Tape, 12.65 mm wide and 6.4 µm thick, runs over four of these rollers at up to 6 m/s and 1 N on its way past a read/write head. Each roller must hold the tape's height closely without damaging its edges. When the tape is first drawn in, it can arrive slightly high or low and must find its own way onto the roller.

The roller turns on two flanged ball bearings, 7 mm outside diameter and 3 mm long, one pushed in from each end. Their 0.8 mm flanges rest on the roller's end faces, which are 14.3 mm apart. The tape's path is laid out for a 12 mm running diameter.

The drive starts, stops and reverses often, so keep the inertia low. Clean indoor air. 80,000 a year.

At 6 m/s a 12 mm roller turns at about 9,500 rpm and has to follow every reversal, so I choose aluminium, 6061-T6, over steel. It is turned from bar. Tape face, flanges and bearing bore are cut in one chucking, so the face runs true to the bearings.

The face between the flanges is 12.7 mm wide, 0.05 mm more than the tape. Each flange is 0.8 mm thick and has two parts. Next to the face, a square step 0.2 mm high guides the tape's edge, which is ample for 6.4 µm tape. Outside it, a cone opens to 13.8 mm diameter over 0.6 mm of width and leads a stray tape in.

Fast tape drags air under itself and would float. Five grooves round the face, 0.5 mm wide and 0.25 mm deep, let that air out. The bore is 6.99 mm, a light press fit for the bearings.

The part in OpenSCAD (millimetres):

```openscad
// Guide roller. Each flange's cone leads the tape in as it is threaded, and a square step under it guides the tape's edge.

$fn = 96;
eps = 0.01;

ROLLER_D = 12;
ROLLER_FACE = 12.7;
ROLLER_RIM = 0.8;
ROLLER_BORE = 6.99;
ROLLER_L = ROLLER_FACE + 2 * ROLLER_RIM;

ROLLER_GROOVES = [for (k = [-2:2]) ROLLER_L / 2 + 1.2 * k];
ROLLER_FLANGE = ROLLER_D + 1.8;
ROLLER_GROOVE = [0.5, 0.25];  // width, depth
ROLLER_STEP = ROLLER_D + 0.4;
ROLLER_LEAD_IN = 0.6;

module flange() {
    rotate_extrude()
        polygon([
            [0, 0],
            [ROLLER_FLANGE / 2, 0],
            [ROLLER_FLANGE / 2, ROLLER_RIM - ROLLER_LEAD_IN],
            [ROLLER_STEP / 2, ROLLER_RIM],
            [0, ROLLER_RIM]
        ]);
}

module groove() {
    linear_extrude(ROLLER_GROOVE[0])
        difference() {
            circle(d = ROLLER_D + 2 * eps);
            circle(r = ROLLER_D / 2 - ROLLER_GROOVE[1]);
        }
}

module roller() {
    difference() {
        union() {
            cylinder(d = ROLLER_D, h = ROLLER_L);
            flange();
            translate([0, 0, ROLLER_L])
                mirror([0, 0, 1])
                    flange();
        }

        for (z = ROLLER_GROOVES)  // the grooves bleed air from under the tape
            translate([0, 0, z - ROLLER_GROOVE[0] / 2])
                groove();

        translate([0, 0, -eps])
            cylinder(d = ROLLER_BORE, h = ROLLER_L + 2 * eps);
    }
}

roller();
```
